- Seals the cover over a service opening in the end wall of a robot's drive housing. The opening gives access to an oiled roller chain.
- Opening: 80 mm wide, 140 mm high, corners of 10 mm radius.
- Cover: flat plate 4.76 mm thick, overlapping the opening by 14 mm on each side, with corners of 10 mm radius too.
- Screws: eight M5 into the wall. From the opening's centre they lie at ±47 mm across and at ±22 and ±66 mm in height.
- The housing is kept at 500 Pa above the outside air, 850 Pa at most, to keep ignitable gas out.
- Oil splash inside, weather outside. The cover comes off for every chain adjustment.
- 2 a year.

Pressure is no problem: 850 Pa on the opening pushes with less than 10 N. What matters is an unbroken line of contact that survives oil and repeated opening. Nitrile rubber resists the chain's oil, and a flat 1.5 mm sheet squeezed to about 1.25 mm takes up small unevenness in wall and cover.

The gasket is a frame that follows the cover's edge outside and the opening inside, so nothing hangs into the way of a hand or tool. The screws run down the middle of its 14 mm sides. Their holes are 6 mm, which clears an M5 thread and leaves 4 mm of rubber on either side.

For two pieces a year, a laser cuts outline and holes from sheet without a punching die.

The model, in CadQuery:

```python
"""Service gasket."""

import cadquery as cq

SERVICE_Y, SERVICE_Z, SERVICE_LAP = (-142, -62), (150, 290), 14  # the opening in each end of the hull, to tension and oil the chain
GASKET_T = 1.5


def panel(x, y, r, thickness):
    return (
        cq.Workplane("XY", origin=(sum(x) / 2, sum(y) / 2, 0))
        .rect(x[1] - x[0], y[1] - y[0])
        .extrude(thickness)
        .edges("|Z")
        .fillet(r)
    )


SERVICE_SCREWS = [(y, z) for y in (SERVICE_Y[0] - SERVICE_LAP / 2, SERVICE_Y[1] + SERVICE_LAP / 2) for z in (SERVICE_Z[0] + 4 + 44 * k for k in range(4))]


def service_blank(thickness, hole):
    """x lies across the hull, y is the height; z = 0 is the face toward the hull. The opening's centre lies at x = -102, y = 220."""
    blank = panel(*((a - SERVICE_LAP, b + SERVICE_LAP) for a, b in (SERVICE_Y, SERVICE_Z)), 10, thickness)
    screws = cq.Workplane("XY").pushPoints(SERVICE_SCREWS).circle(hole / 2).extrude(thickness)
    return blank.cut(screws)


result = service_blank(GASKET_T, 6).cut(panel(SERVICE_Y, SERVICE_Z, 10, GASKET_T))
```
